Upper of two hinged covers on a shielded cable jack. It helps push a wire cap home, locks to the lower cover and anchors the cable. Measure y from the jack's front and z from the cable's axis, in mm.

- Body seats: 1.8 across, y 15.4, z 7.9, x ±5.55 to ±6.3, in ears rounded to 2.15 behind. Swing: about 80 degrees.
- Body side walls: 14.5 over both; they end at y 12.95 above z 5.65, and slope back to y 15.65 at z 2.85 and below.
- Cap: 12.6 x 11.2, back y 22.8 when home, edges rounded to 1; push 130 N over 2.6.
- Lower cover: seam at z 0; its rear corner runs from y 27.2 at the seam to 28.6 at z -4, then y 29 below. Under the cable a trough runs on to y 32.1.
- Spring hooks on that cover: outer faces x ±6.35, lower edges z -3.2, y 28.7 to 31.4. They can bend inward about 1.4; the spurs that are pinched to free them reach back to y 33.6.
- Cable 6 to 8 across, braid exposed, bound by a 2.5 tie; 30 N pull. Earth the braid.
- At most 16.5 wide, ending by y 40. 500,000 a year.

The braid, the hooks and the pivots all need metal, and the shape is too mixed for folded sheet. It is cast in zinc with 0.8 walls and nickel plated.

Shoulders inside meet the cap with the cover still 28 degrees open. Their lever on the pivot is then about 8, and falls to 3.3 at home; a finger on the ribbed top acts at about 10. If the cap resists with the full 130 N from the start, the finger gives about 105 N there and 43 N at the end. With the finger's push, studs of 1.6 carry up to about 90 N each, which bends them to about 100 MPa, half of the zinc's yield.

Two tails pass behind the lower cover's corner. Inside each, a ramp starts at x 6.75 and bends the hook inward until it springs out over a nib. The nib projects 0.6, with its top at z -3.35. Two die fingers drawn to the rear form the nibs' tops.

A half-round saddle of 4 radius receives the braid. Slots of 1.1 x 2.8 beside it pass the tie, and an end flange keeps the tie from sliding off. The whole ends at y 36.

The model, in CadQuery:

```python
"""Upper jaw."""

import cadquery as cq
from math import radians, tan, sqrt

DRAFT, CORE_DRAFT = 0.5, 1
PLAY = 0.05
LENGTH = 36
PIVOT_Y, PIVOT_Z = 15.4, 7.9
STUD_D = 1.6
STUD_END = 5.7
JAW_W, JAW_WALL, KNUCKLE_R, GAP, EDGE_R = 14.8, 0.8, 2.3, 0.15, 0.2
JAW_TOP = PIVOT_Z + KNUCKLE_R
JAW_FRONT = PIVOT_Y - KNUCKLE_R
JAW_IN = JAW_W / 2 - JAW_WALL
CHEEK_IN = JAW_IN - (PIVOT_Z - PLAY) * tan(radians(CORE_DRAFT))
CHEEK_Z, TONGUE_Y, TONGUE_Z = 5.7, 15.8, 2.9
ROOF_Y, ROOF_BEVEL, UPPER_END, LOWER_END, CHAMFER = 17.4, (0.9, 0.4), 30.8, 29, 1.6
SEAM_END, SEAM_R, STEP_Y, STEP_Z, STEP_GAP = 27.2, 3, 28.6, -4, 0.4
TAIL_Y, TAIL_Z, TAIL_LEAD = LOWER_END + 0.1, -6.6, 0.5
CAM_X, CAM_T, CAM_Z, CAM_END = 4.5, 1.1, 0.3, 24
CABLE_D, FLANGE_R, FLANGE_Z, DECK_T = 8, 7.4, -1, 1.2  # for cable of 6 to 8; the loose tie that binds it is left out
DECK_W, TIE_X, TIE_Y, TIE_W, TIE_L = 14, 5.25, 33.6, 1.1, 2.8
GRIP_Y, GRIP_PITCH, GRIP_SPAN, GRIP_SAG, GRIP_W, GRIP_H, GRIPS = 22.2, 1.55, 9, 0.9, 0.6, 0.15, 5
MARK_X, MARK_Y, MARK_L, MARK_W = 5.8, 25, 5, 0.8
HOOK_X = 6.35
HOOK_Z = -3.2
HOOK_PRELOAD = 0.2
HOOK_CATCH = 0.6
TAIL_IN, TAIL_TIP_X = HOOK_X - HOOK_PRELOAD, 6.75
NIB_X, NIB_Z, NIB_LAND = TAIL_IN - HOOK_CATCH, HOOK_Z - GAP, 0.5
CAP_END = 22.8


def across(y):
    """The plane across the cable's axis at y; its normal points to the front."""
    return cq.Workplane("XZ", origin=(0, y, 0))


def level(z):
    """The level plane at z."""
    return cq.Workplane("XY", origin=(0, 0, z))


def side(half_width, *points):
    """A prism across the jaw through the points (y, z) or (y, z, corner radius)."""
    body = (
        cq.Workplane("YZ", origin=(-half_width, 0, 0))
        .polyline([p[:2] for p in points])
        .close()
        .extrude(2 * half_width)
    )
    for y, z, r in (p for p in points if len(p) == 3):
        body = body.edges(cq.selectors.NearestToPointSelector((0, y, z))).fillet(r)
    return body


def span(u0, u1, v0, v1):
    """The corners of a rectangle between its limits."""
    return [(u0, v0), (u1, v0), (u1, v1), (u0, v1)]


def drafted(z, height, taper, points):
    """A loft from the polygon at z over the height; it narrows if the taper is positive, else it widens."""
    base = cq.Wire.makePolygon([cq.Vector(x, y, z) for x, y in points], close=True)
    end = base.offset2D(-abs(height) * tan(radians(taper)), "intersection")[0]
    return cq.Workplane(obj=cq.Solid.makeLoft([base, end.moved(cq.Location(cq.Vector(0, 0, height)))]))


def lean(depth):
    return abs(depth) * tan(radians(DRAFT))


def jaw_blank(block, profile, soft_from=0):
    """A drafted block cut to that side profile, with soft edges behind soft_from."""
    return (
        block.intersect(side(JAW_W, *profile))
        .edges()
        .filter(lambda e: abs(e.Center().x) > JAW_IN and abs(e.Center().z - PLAY) > PLAY and e.Center().y > soft_from)
        .fillet(EDGE_R)
    )


def jaw_room(end, height):
    """The hollow of a jaw that rises from the seam, less the two cams that push the wire cap."""
    room = (
        level(PLAY)
        .polyline(span(-JAW_IN, JAW_IN, JAW_FRONT - 1, end - JAW_WALL))
        .close()
        .extrude(height - JAW_WALL - PLAY, taper=CORE_DRAFT)
        .faces(">Z")
        .edges(">Y")
        .chamfer(CHAMFER - JAW_WALL / 2)
    )
    room = room.edges().filter(lambda e: e.Center().z > 1 and e.Center().y > PIVOT_Y).fillet(0.4)
    # each cam is a shoulder on a side wall
    cam = drafted(height, CAM_Z - height, CORE_DRAFT, [
        (CAM_X, CAP_END - PLAY), (JAW_W / 2, CAP_END - PLAY), (JAW_W / 2, CAM_END), (JAW_IN, CAM_END), (CAM_X, CAP_END + CAM_T),
    ])
    room = room.cut(cam).cut(cam.mirror("YZ"))
    # the roof begins behind the ears
    room = room.union(side(
        CHEEK_IN,
        (0, PIVOT_Z), (ROOF_Y, PIVOT_Z), (ROOF_Y, height - ROOF_BEVEL[1]),
        (ROOF_Y + 2 * ROOF_BEVEL[0], height + ROOF_BEVEL[1]), (0, height + ROOF_BEVEL[1]),
    ))
    # pivot studs
    stud = cq.Workplane("YZ", origin=(STUD_END, PIVOT_Y, PIVOT_Z)).circle(STUD_D / 2).extrude(2)
    return room.cut(stud).cut(stud.mirror("YZ"))


def cheek(s):
    """A jaw's front edge from the seam to the knuckle; s is 1 above the seam and -1 below."""
    return [(TONGUE_Y, s * PLAY), (TONGUE_Y, s * TONGUE_Z, 1.1), (JAW_FRONT, s * CHEEK_Z, 1.1), (JAW_FRONT, s * JAW_TOP, KNUCKLE_R)]


flange_y, step_z = LENGTH - JAW_WALL, STEP_Z + STEP_GAP

# posts that root the tails
post = drafted(PLAY, JAW_TOP, -DRAFT, span(NIB_X, JAW_W, TAIL_Y, LENGTH))
room = jaw_room(UPPER_END, JAW_TOP).cut(post).cut(post.mirror("YZ"))

footprint = span(-JAW_W / 2, JAW_W / 2, 0, LENGTH)
jaw = jaw_blank(
    level(PLAY).polyline(footprint).close().extrude(1.1 * JAW_TOP, taper=DRAFT),
    [*cheek(1), (UPPER_END - CHAMFER, JAW_TOP, 0.5), (UPPER_END - lean(JAW_TOP), JAW_TOP - CHAMFER, 1), (UPPER_END, PLAY)],
)
tails = jaw_blank(
    drafted(PLAY, 1.1 * TAIL_Z, DRAFT, footprint),
    [(UPPER_END, PLAY), (UPPER_END - lean(TAIL_Z), TAIL_Z, 0.7), (TAIL_Y + TAIL_LEAD, TAIL_Z, 0.3), (TAIL_Y, step_z),
     (CAM_END, step_z), (CAM_END, PLAY)],
    TAIL_Y,
)
jaw = jaw.union(tails)

# the tails wrap the lower jaw's corner, outside its swing, so that either jaw may shut first
jaw = jaw.cut(side(JAW_W, (0, PLAY), (SEAM_END + GAP, PLAY, SEAM_R), (STEP_Y + GAP, STEP_Z), (0, STEP_Z)))
jaw = jaw.cut(room)

# only the two tails reach below the seam
jaw = jaw.cut(drafted(PLAY, TAIL_Z - 1, -DRAFT, span(-JAW_IN, JAW_IN, 0, TAIL_Y)))

# inside each a ramp leads to a nib, whose top is raked toward the tail
half = [(TAIL_IN, PLAY), (TAIL_IN, NIB_Z - PLAY), (NIB_X, NIB_Z), (NIB_X, NIB_Z - NIB_LAND), (TAIL_TIP_X, TAIL_Z)]
jaw = jaw.cut(
    across(LENGTH).polyline([*half, *[(-x, z) for x, z in half[::-1]]]).close().extrude(LENGTH - SEAM_END)
)

# flange that keeps the cable tie on
flange = (
    level(PLAY)
    .polyline(span(-JAW_W, JAW_W, flange_y - 0.1, LENGTH))
    .close()
    .extrude(FLANGE_R, taper=DRAFT)
    .intersect(across(LENGTH).center(0, FLANGE_Z).circle(FLANGE_R).extrude(2))
)
jaw = jaw.union(flange)

# deck beside the saddle
jaw = jaw.union(
    level(PLAY).polyline(span(-DECK_W / 2, DECK_W / 2, UPPER_END - 0.2, flange_y)).close().extrude(DECK_T)
)

# saddle, into which the tie presses the cable's braid
saddle_r = CABLE_D / 2 + JAW_WALL
saddle_x = sqrt(saddle_r**2 - PLAY**2)
jaw = jaw.union(
    across(UPPER_END - 0.2)
    .moveTo(-saddle_x, PLAY)
    .threePointArc((0, saddle_r), (saddle_x, PLAY))
    .close()
    .extrude(UPPER_END - 0.4 - flange_y)
)
jaw = jaw.cut(across(LENGTH).circle(CABLE_D / 2).extrude(LENGTH - LOWER_END))

# slots for a 2.5 cable tie, which passes inside the hooks' spurs
jaw = jaw.cut(
    level(0)
    .pushPoints([(-TIE_X, TIE_Y), (TIE_X, TIE_Y)])
    .rect(TIE_W, TIE_L)
    .extrude(2 * DECK_T)
    .edges("|Z")
    .fillet(0.4)
)

# grip ribs
grip_x, grip_r = GRIP_SPAN / 2, (GRIP_SPAN**2 / 4 + GRIP_SAG**2) / (2 * GRIP_SAG)
dx, dy = GRIP_W / 2 * grip_x / grip_r, GRIP_W / 2 * (grip_r - GRIP_SAG) / grip_r
grip = (
    level(JAW_TOP)
    .moveTo(-grip_x - dx, -dy)
    .threePointArc((0, -GRIP_SAG - GRIP_W / 2), (grip_x + dx, -dy))
    .threePointArc((grip_x + dy, dx), (grip_x - dx, dy))
    .threePointArc((0, -GRIP_SAG + GRIP_W / 2), (-grip_x + dx, dy))
    .threePointArc((-grip_x - dy, dx), (-grip_x - dx, -dy))
    .close()
    .extrude(GRIP_H)
)
for k in range(GRIPS):
    jaw = jaw.union(grip.translate((0, GRIP_Y + k * GRIP_PITCH, 0)))

jaw = jaw.cut(
    level(JAW_TOP)
    .pushPoints([(-MARK_X, MARK_Y), (MARK_X, MARK_Y)])
    .slot2D(MARK_L, MARK_W, 90)
    .extrude(-GRIP_H)
)

result = jaw
```
